Under each leg of a rolling welding table, a castor needs a seat, and this piece provides it inside the lower end of the leg. The leg is a steel angle 1.9 mm thick; from the corner where its inner faces meet, each face runs 48.1 mm, and the inside bend radius is 2 mm. The castor's M10 stem stands 24 mm from both faces, with a hexagonal collar 17 mm across flats bearing from below and a nut above. The wheel trails the stem by 21 mm in any direction and bears up to 1,085 N. Yearly need: 12,000.

The trailing wheel bends the seat with 1,085 × 0.021 = 22.8 N·m, and this settles the thickness. Through the stem hole, 37.5 mm of width remains. At 4.76 mm thick that gives about 161 MPa; at 3 mm it would be about 405 MPa, well past yield.

At the leg, the lever to the wheel grows to 45 mm, or 49 N·m. One welded edge alone would see about 269 MPa and yield, so the plate is welded along both; how they share the load is to be tested.

S235 welds readily to the leg. At 12,000 a year a compound die pays, piercing and blanking the plate in one stroke. The piece is tumbled, then powder coated with the leg after welding.

It is 48 mm square, so it meets both inner faces and stays within the flanges. The 3 mm corner radius clears the leg's 2 mm bend. The 10.5 mm hole passes the stem and leaves the collar a seat just over 3 mm wide all round.

CAD program (build123d, mm):

```python
"""Foot plate. The origin is on the stem's axis, 24 mm from both inner faces of the leg; the collar bears on z = 0."""

from build123d import *

FOOT, FOOT_SHEET, FOOT_R = 48, 4.76, 3
STEM_HOLE = 10.5  # takes the castor's M10 stem and leaves a seat for its collar

with BuildPart() as plate:
    with BuildSketch():
        RectangleRounded(FOOT, FOOT, FOOT_R)
    extrude(amount=FOOT_SHEET)
    Hole(STEM_HOLE / 2)

result = plate.part
```
